This part joins each end of a travelling bridge beam, a 250 mm square steel tube, to the flat top of a truck 15 mm below it. Taking the beam's centreline and the middle of the joint as datum, the truck has M16 threads in two rows 146 mm to either side of the centreline, at −80, 0 and +80 mm along the beam, and 12 mm dowels in the same rows 40 mm inboard. The joint carries 8 kN down, 2 kN m tipping across the beam and 7 kN of drive force, must set the beam's rails true to the truck, and is needed 120 times a year.

The threads lie outside the tube, so the part is a plate that spreads beyond both its sides. I saw it from S235 flat bar, 200 x 326 mm, and weld it under the beam.

Welding pulls it out of true, and the rails depend on it. The bar therefore starts thicker. Once the beam is stress-relieved, the plate is ground to 15 mm, square to the rail seats, and only then drilled.

Screw heads 24 mm across stand 9 mm clear of the tube, so a key reaches them from above. Tipping puts 2 / 0.292 = 6.8 kN on one row, or 2.3 kN a screw, which is little for M16. Clamping friction carries the drive force. The 17.5 mm holes leave room to square the bridge, and the two dowel holes are then reamed through plate and truck together to keep that setting.

The model, in CadQuery:

```python
"""Girder seat, drawn where it stands in the machine, at the beam's right-hand end.

The beam runs along x, and inboard is -x. The middle of the joint is at x = 2275, y = 2165; the truck's top is at z = 1410 and the beam's underside at z = 1425."""

import cadquery as cq

CLEARANCE = {3: 3.4, 4: 4.5, 5: 5.5, 6: 6.6, 8: 9, 10: 11, 12: 13.5, 16: 17.5, 20: 22}
WALL_TOP = 1345
BLOCK_H = 45
TRUCK_Z = (WALL_TOP + BLOCK_H, WALL_TOP + BLOCK_H + 20)
GIRDER = 250
GIRDER_Y = (2040, 2290)
GIRDER_Z = (1425, 1675)


def about(middle, size):
    return middle - size / 2, middle + size / 2


DOWEL_D = 12
GIRDER_MID = sum(GIRDER_Y) / 2
SEAT_ROWS = about(GIRDER_MID, GIRDER + 42)
SEAT_SCREWS = [(x, y) for x in (2195, 2275, 2355) for y in SEAT_ROWS]
SEAT_DOWELS = [(2235, y) for y in SEAT_ROWS]

result = (
    cq.Workplane("XY", origin=(0, 0, TRUCK_Z[1]))
    .center(2275, GIRDER_MID)
    .rect(200, GIRDER + 76)
    .extrude(GIRDER_Z[0] - TRUCK_Z[1])
    .faces(">Z")
    .workplane(origin=(0, 0, GIRDER_Z[0]))
    .pushPoints(SEAT_DOWELS)
    .hole(DOWEL_D)
    .faces(">Z")
    .workplane(origin=(0, 0, GIRDER_Z[0]))
    .pushPoints(SEAT_SCREWS)
    .hole(CLEARANCE[16])
)
```
